- Covers the main power terminals of an electric drone: 355 V nominal, about 400 V fully charged.
- Datum: the floor under the terminal box, at the box's centre.
- Box: 368 × 228 mm outside, corners of 8 mm radius, rim 62 mm up.
- Four pillars reach the rim at ±147 mm along and ±103 mm across, each with an M4 thread.
- Inside, fuse bodies reach 56.5 mm and live screw heads 49 mm.
- Leads cross above at 85 mm; everything must stay below them.
- Drips and condensation may fall on it. It must insulate, resist flame and come off for service.
- -20 to +50 °C outside, warmer inside the body. 24 a year.

A large, thin, insulating cover at two dozen a year does not repay a mould. I have it sintered in flame-retardant PA12 and dyed orange to warn of high voltage.

The plate is 3 mm thick and lies on the box's rim, 13 mm above the nearest live screw head. Its edge hangs 5 mm down outside the walls, with 0.5 mm of play all round, so drips that reach the edge fall clear of the joint.

A flat sheet of 373 × 233 mm would bow between four corner screws. Three ribs along it and four across, each 2.5 mm thick and 7 mm high, stiffen it. They stand on top, where there is room: they end at 72 mm, 13 mm below the leads. Underneath they would run into the fuses, which leave only 5.5 mm.

Unbroken, the crossing ribs would also trap water. They close off six pockets of 77.5 × 67.5 mm, 7 mm deep, and each could hold 37 ml of drips, which might spill onto the terminals when the lid comes off. So each pocket has a drain 10 mm wide and 4 mm high, cut through the foot of the outer long rib beside it; the upper 3 mm of the rib runs on over it. A level lid still keeps a shallow layer of water, so it is wiped dry before it is lifted.

Four 4.8 mm holes take the M4 screws with some play for printing tolerance.

The part in FreeCAD (millimetres):

```python
"""Bus lid. Its rim hangs over the walls and sheds water; ribs keep it flat."""

import FreeCAD as App
import Part
from FreeCAD import Vector

BUS_L = 368
BUS_W = 228
BUS_H = 62
BUS_WALL = 3
BUS_PILLARS = [(x, y) for x in (-147, 147) for y in (-103, 103)]


def box(length, width, height, x, y, z):
    """A box centred on x and y that stands on z."""
    return Part.makeBox(length, width, height, Vector(x - length / 2, y - width / 2, z))


def rounded_box(length, width, height, radius, z):
    """A box centred on the z axis, with its upright edges rounded."""
    block = box(length, width, height, 0, 0, z)
    upright = [e for e in block.Edges if e.BoundBox.ZLength > height / 2]
    return block.makeFillet(radius, upright)


def drill(shape, places, d, depth):
    """A hole that goes down the z axis of each place."""
    return shape.cut([Part.makeCylinder(d / 2, depth, p, Vector(0, 0, -1)) for p in places])


def level(points, z):
    return [Vector(x, y, z) for x, y in points]


top = BUS_H + BUS_WALL

lid = rounded_box(BUS_L + 5, BUS_W + 5, BUS_WALL + 5, 10.5, top - BUS_WALL - 5)
lid = lid.cut(rounded_box(BUS_L + 1, BUS_W + 1, 5, 8.5, BUS_H - 5))

ribs = [box(BUS_L - 40, 2.5, 7, 0, y, top) for y in (-70, 0, 70)]
ribs += [box(2.5, BUS_W - 20, 7, x, 0, top) for x in (-120, -40, 40, 120)]
lid = lid.fuse(ribs).removeSplitter()

# drains for the six pockets between the ribs
lid = lid.cut([box(10, 4, 4, x, y, top) for x in (-80, 0, 80) for y in (-70, 70)])

lid = drill(lid, level(BUS_PILLARS, top), 4.8, BUS_WALL)

result = lid
Part.show(result)
```
